The hub turns a brake's friction disc with a motor shaft, and lets the disc slide. Datum: the hub's front face, against a 28 mm shaft shoulder.
- Shaft: 24.97 mm, with a round-ended key 8 x 7 x 12 mm that stands 3 mm proud, centred 7 mm from the datum. A circlip sits 14.15 mm from the datum.
- Disc: 4.2 mm thick in its toothed bore, working between 5.7 and 9.9 mm. It has 20 gaps, 3.64 mm wide, between diameters of 43.1 and 47.1 mm.
- The disc arrives from the rear, unseen, inside a closed housing. The shaft can be turned by hand meanwhile.
- An armature plate with a 47.5 mm bore surrounds the hub's rear part.
- Torque: up to 13.5 N m either way.
- Dry, about 110 °C; 6,000 a year.

Twenty teeth, a keyway and shaped tooth ends would take several cuts. All of them can be pressed along the axis, so the hub is sintered, and only the bore is finished afterwards.

The teeth are 3.4 mm wide, from 42.5 to 46.5 mm diameter. That leaves 0.12 mm a flank for sliding, and 0.5 mm to the plate around them. They stand at full height for 11.5 mm, beyond the disc's working place.

Over the last 2.5 mm, toward the rear, each tooth runs to a point 0.8 mm wide. Turned by hand, the points find the disc's gaps without being seen.

The hub is 14 mm long and has 0.15 mm of end play under the circlip. The key pushes with 13,500 / 12.5 = 1,080 N. Its ends are round, so only 4 mm of its length bears: 1,080 / (3 x 4) = 90 MPa, which sintered steel carries. The keyway leaves 0.3 mm above the key.

The model, in FreeCAD:

```python
"""Brake hub."""

import math

import FreeCAD as App
import Part
from FreeCAD import Vector

LEAD_IN = 0.5
SPLINES = 20
SPLINE_ROOT_D = 42.5
SPLINE_TIP_D = 46.5
SPLINE_W = 3.4
SPLINE_CORNER = 0.4
SPLINE_POINT_L, SPLINE_POINT, SPLINE_LAND = 2.5, (0.8, 0.8), 0.2  # the hub's teeth are pointed, and find the disc's gaps
SPLINE_HUB_L = 14
SPLINE_HUB_BORE = 25
KEY = (8, 7, 12)
HUB_KEYWAY_TO = 15.8
FIT_SLIP = 0.03

Z = Vector(0, 0, 1)


def arc_middle(centre, start, end):
    """The middle of the short arc from start to end."""
    way = (start - centre) + (end - centre)
    return centre + way * ((start - centre).Length / way.Length)


def spline_outline(play=0.0):
    half = SPLINE_W / 2 + play
    tip_r = SPLINE_TIP_D / 2 + 2 * play
    root_r = SPLINE_ROOT_D / 2 + 2 * play
    r = SPLINE_CORNER

    # one flank of the tooth on +y, from the root to the tip, with its rounded corners
    low = Vector(half + r, math.sqrt((root_r + r) ** 2 - (half + r) ** 2), 0)
    high = Vector(half - r, math.sqrt((tip_r - r) ** 2 - (half - r) ** 2), 0)
    root_end = low * (root_r / (root_r + r))
    flank_low = Vector(half, low.y, 0)
    flank_high = Vector(half, high.y, 0)
    tip_end = high * (tip_r / (tip_r - r))
    flank = [
        root_end, arc_middle(low, root_end, flank_low), flank_low,
        flank_high, arc_middle(high, flank_high, tip_end), tip_end,
    ]
    tooth = flank + [Vector(0, tip_r, 0)] + [Vector(-p.x, p.y, 0) for p in reversed(flank)]

    pitch = 360 / SPLINES
    edges = []
    for i in range(SPLINES):
        turn = App.Rotation(Z, i * pitch)
        p = [turn.multVec(q) for q in tooth]
        root_middle = App.Rotation(Z, (i + 0.5) * pitch).multVec(Vector(0, root_r, 0))
        next_root = App.Rotation(Z, ((i + 1) % SPLINES) * pitch).multVec(root_end)
        edges += [
            Part.Arc(p[0], p[1], p[2]).toShape(),
            Part.LineSegment(p[2], p[3]).toShape(),
            Part.Arc(p[3], p[4], p[5]).toShape(),
            Part.Arc(p[5], p[6], p[7]).toShape(),
            Part.Arc(p[7], p[8], p[9]).toShape(),
            Part.LineSegment(p[9], p[10]).toShape(),
            Part.Arc(p[10], p[11], p[12]).toShape(),
            Part.Arc(p[12], root_middle, next_root).toShape(),
        ]
    return Part.Face(Part.Wire(edges))


root, height, full = SPLINE_ROOT_D / 2, (SPLINE_TIP_D - SPLINE_ROOT_D) / 2, SPLINE_HUB_L - SPLINE_POINT_L
sections = []
for z, out, width in ((full, height - 2 * SPLINE_LAND, SPLINE_W - 3 * SPLINE_LAND), (SPLINE_HUB_L, *SPLINE_POINT)):
    sections.append(Part.makePolygon([
        Vector(-width / 2, root - 1.5, z),
        Vector(width / 2, root - 1.5, z),
        Vector(width / 2, root + out, z),
        Vector(-width / 2, root + out, z),
        Vector(-width / 2, root - 1.5, z),
    ]))
point = Part.makeLoft(sections, True)

hub = spline_outline().extrude(Vector(0, 0, full))
core = Part.makeCone(root - SPLINE_LAND, root - SPLINE_LAND - LEAD_IN, SPLINE_POINT_L, Vector(0, 0, full))
points = [point.rotated(Vector(0, 0, 0), Z, i * 360 / SPLINES) for i in range(SPLINES)]
hub = hub.fuse(core).removeSplitter()
hub = hub.fuse(points).removeSplitter()

bore_r = SPLINE_HUB_BORE / 2
key_w = KEY[0] + FIT_SLIP
bore = Part.makeCylinder(bore_r, SPLINE_HUB_L)
keyway = Part.makeBox(key_w, HUB_KEYWAY_TO, SPLINE_HUB_L, Vector(-key_w / 2, 0, 0))
hub = hub.cut(bore.fuse(keyway).removeSplitter())
hub = hub.cut(Part.makeCone(bore_r + 0.8, bore_r + SPLINE_LAND, LEAD_IN))

result = hub.removeSplitter()
Part.show(result)
```
